A cargo drone stands on two skids, and this member ties a leg of one skid to the opposite leg of the other, low down, so that a hard landing cannot spread them. At its height the axes of the two 25 mm steel legs are 1,030 mm apart, and each leg leans inward by 19.6° from the vertical, in the plane of the member; it is welded to both. It must take 1 kN of pull or push along its length, outdoors in wet grass and grit, and 40 are needed a year.

The piece is a strut between two leaning round legs, so a plain round tube does the work. I take S355, which welds to the steel legs and keeps its strength beside the weld.

Push decides the size, not pull. A 20 × 1.2 mm tube has 71 mm² of section, so 1 kN gives only 14 MPa. As a pinned strut 1,030 mm long it buckles at π² × 210,000 × 3,144 / 1,030² = 6.1 kN, six times the load.

The tube is sawn, and each end is notched to a 25 mm cylinder tilted by 19.6°, so that it fits round its leg and the weld has no wide gap to fill. Both ends are closed by the legs once welded. A 3 mm hole at mid-length, on the underside, lets hot gas out during welding and water out afterwards. Bare S355 would rust in wet grass, so the welded frame is powder coated, then waxed inside through this hole, which must stay open.

The model, in FreeCAD:

```python
"""Cross rail."""

import FreeCAD as App
import Part
from FreeCAD import Vector
from math import atan2, cos, degrees, radians, sin, tan

ARMS = 8
ARM_STEP = 360 / ARMS
ARM_Z = 1055
PLATE_T = 2.5
ROOT_H = 91
BELLY_Z = -ROOT_H - PLATE_T
GEAR_TURN = -ARM_STEP / 2
LEG_R, LEG_D, RAIL_D, SKID_D = 600, 25, 20, 30
RAIL_WALL = 1.2  # tubes of the whole landing frame, in S355: its welds see up to 22 MPa standing, and 320 in a 2 g touchdown with the worst drift at a friction of 0.5
FENDER_H = 30
SKID_Z, CROSS_Z = FENDER_H + SKID_D / 2, 155
LEG_PLATE_T = 4
NOTCH_BACK, VENT_D = 6, 3
LEG_TOP = ARM_Z + BELLY_Z - LEG_PLATE_T
LEG_FAR, LEG_NEAR = LEG_R * cos(radians(GEAR_TURN)), LEG_R * sin(radians(-GEAR_TURN))
LEG_LEAN = degrees(atan2(LEG_FAR - LEG_NEAR, LEG_TOP - SKID_Z))


def slant_x(z):
    """How far out a slanted leg stands at height z."""
    return LEG_FAR - (z - SKID_Z) * tan(radians(LEG_LEAN))


def notched_tube(d, wall, length, notches, vents):
    """A tube along x between the axes of the tubes that it is welded to; a notch is (x, direction, diameter)."""
    start = Vector(NOTCH_BACK, 0, 0)
    along = Vector(1, 0, 0)
    tube_length = length - 2 * NOTCH_BACK
    outer = Part.makeCylinder(d / 2, tube_length, start, along)
    inner = Part.makeCylinder(d / 2 - wall, tube_length, start, along)
    tube = outer.cut(inner)
    for x in vents:
        tube = tube.cut(Part.makeCylinder(VENT_D / 2, d, Vector(x, 0, -d)))
    for x, way, size in notches:
        base = Vector(x, 0, 0) - way * (2 * d)
        tube = tube.cut(Part.makeCylinder(size / 2, 4 * d, base, way))
    return tube


LEAN_SIN, LEAN_COS = sin(radians(LEG_LEAN)), cos(radians(LEG_LEAN))
length = 2 * slant_x(CROSS_Z)
notches = [
    (0, Vector(LEAN_SIN, 0, LEAN_COS), LEG_D),
    (length, Vector(-LEAN_SIN, 0, LEAN_COS), LEG_D),
]

result = notched_tube(RAIL_D, RAIL_WALL, length, notches, [length / 2])
Part.show(result)
```
